The motor's encoder disc needs a holder on the end of a hollow shaft. Measure rearward from the shaft's shoulder, which is 19.8 mm across.

Behind the shoulder the shaft has an M18 × 0.5 thread, 3.4 mm long with a 1 mm undercut next to the shoulder, and a 15.6 mm bore. A tube of 14.6 mm, turning at another speed, passes through it and on through the holder. The magnetic disc is 29.6 mm outside, 17 inside and 1 thick. Its rear face must lie at 7.0, where a sensor reads it across 0.4 mm, so nothing may stand out behind it. The brake round the shaft has a 27 mm bore and ends at 5.4. The holder is fitted from the rear, after the brake, and must come off again for service.

Speed is up to 4,080 rpm; the only load is the disc's 2.6 g. Dry and warm. We build 1,500 joints a year, one holder in each.

The load is tiny, so weight and running true matter more than strength. The holder is turned from 6061-T6, which is also non-magnetic beside the encoder's poles.

It is a sleeve 7 mm long whose front face tightens against the shaft's shoulder. That face, and not the thread, sets the disc's height and squareness. The outside is 25 mm, which leaves 1 mm all round inside the brake.

At the rear a 16.98 mm spigot, 1 mm high, centres the disc, and the 25 mm face in front of the disc gives a ring 3.8 mm wide for the glue, inside its 0.2 mm chamfer. The spigot ends flush with the disc, so the sensor's gap stays free.

The thread's bore is 4.6 mm deep with a 1 mm relief at its bottom, so the shaft's end never touches the floor. Through the floor runs a 15.6 mm hole, 0.5 mm clear of the tube. A slot 2 mm wide and 0.6 deep across the rear takes a key, since no spanner reaches the outside. A pinhead of low-strength thread locker, about 1 mm³ at one point of the thread, keeps the holder from working loose as the motor reverses, and lets go at about 0.7 N m. A full drop could wet the whole thread and hold some 5 N m, but the slot cuts only the spigot's 0.69 mm wall and yields below 1.9 N m.

The part in CadQuery (millimetres):

```python
"""Motor magnet carrier. Its rear face lies on z = 0, and z runs forward to the shaft's shoulder at 7."""

import cadquery as cq

LENGTH = 71.68
MOUNT_DEPTH = 9
RING_H = 11
BRIM_T = 3
HOUSING_L = 28
BRAKE_HOUSING_L = 9.5
Z_MOUNT = LENGTH - MOUNT_DEPTH
Z_RING = Z_MOUNT - RING_H
Z_HOUSING = Z_RING - BRIM_T
Z_SEAM = Z_HOUSING - HOUSING_L
EDGE = 0.2
LEAD = 0.3
CLOSE_BOND = 0.02
RELIEF_W = 1
CORD_GROOVE_DEPTH = 0.6
FLEX_SUNK = 1.2
REAR_BEARING = (20, 27, 4)
STACK_L = 9
WINDING_H = 3
ROTOR_OVER = 1
WINDING_ROOM = 0.7
PARTITION_T = 1.2
WELL_Z = -FLEX_SUNK - CORD_GROOVE_DEPTH
PARTITION_Z = WELL_Z - PARTITION_T
STACK_TOP = PARTITION_Z - WINDING_ROOM - WINDING_H
Z_STACK = Z_HOUSING + STACK_TOP - STACK_L
Z_ROTOR = Z_STACK - ROTOR_OVER
SHAFT_BORE = 15.6
SHAFT_SHOULDER_T = 0.5
SHAFT_TAIL_L = 4.5
SHAFT_THREAD = 18
SHAFT_THREAD_L = 3.4
Z_REAR = Z_ROTOR - SHAFT_SHOULDER_T - REAR_BEARING[2]
Z_TAIL = Z_REAR - SHAFT_TAIL_L
RIM_H = 1.5
RIM_Z = -BRAKE_HOUSING_L - RIM_H
ENCODER_T = 1
BOARD_GAP = 4
Z_DRIVER_TOP = Z_SEAM + RIM_Z
Z_ENCODER = Z_DRIVER_TOP + BOARD_GAP
MAGNET_BORE, MAGNET_D, MAGNET_T = 17, 29.6, 1
SENSOR_H = 0.9
SENSOR_GAP = 0.4
Z_MOTOR_MAGNET = Z_ENCODER + ENCODER_T + SENSOR_H + SENSOR_GAP
MOTOR_CARRIER_D, MOTOR_CARRIER_H, MOTOR_CARRIER_BORE_L = 25, Z_TAIL - Z_MOTOR_MAGNET, SHAFT_THREAD_L + RELIEF_W + EDGE
KEY_SLOT_W = 2
KEY_SLOT_DEPTH = 0.6

MAGNET_SEAT_D, MOTOR_CARRIER_FLOOR = MAGNET_BORE - CLOSE_BOND, MOTOR_CARRIER_H - MOTOR_CARRIER_BORE_L
BORE_EDGE = 0.1

# The section on one side of the axis, with its chamfers
section = [
    (SHAFT_THREAD / 2, MOTOR_CARRIER_H),
    (MOTOR_CARRIER_D / 2 - LEAD, MOTOR_CARRIER_H),
    (MOTOR_CARRIER_D / 2, MOTOR_CARRIER_H - LEAD),
    (MOTOR_CARRIER_D / 2, MAGNET_T + EDGE),
    (MOTOR_CARRIER_D / 2 - EDGE, MAGNET_T),
    (MAGNET_SEAT_D / 2, MAGNET_T),
    (MAGNET_SEAT_D / 2, EDGE),
    (MAGNET_SEAT_D / 2 - EDGE, 0),
    (SHAFT_BORE / 2 + BORE_EDGE, 0),
    (SHAFT_BORE / 2, BORE_EDGE),
    (SHAFT_BORE / 2, MOTOR_CARRIER_FLOOR - EDGE),
    (SHAFT_BORE / 2 + EDGE, MOTOR_CARRIER_FLOOR),
    (SHAFT_THREAD / 2, MOTOR_CARRIER_FLOOR),
]
carrier = cq.Workplane("XZ").polyline(section).close().revolve(360, (0, 0), (0, 1))

# Thread relief groove
groove = (
    cq.Workplane("XY", origin=(0, 0, MOTOR_CARRIER_FLOOR + EDGE))
    .circle((SHAFT_THREAD + EDGE) / 2)
    .extrude(RELIEF_W)
)
carrier = carrier.cut(groove)

# for a slotted-nut key
key_slot = cq.Workplane("XY").box(MAGNET_D, KEY_SLOT_W, KEY_SLOT_DEPTH, centered=(True, True, False))
carrier = carrier.cut(key_slot)

result = carrier
```
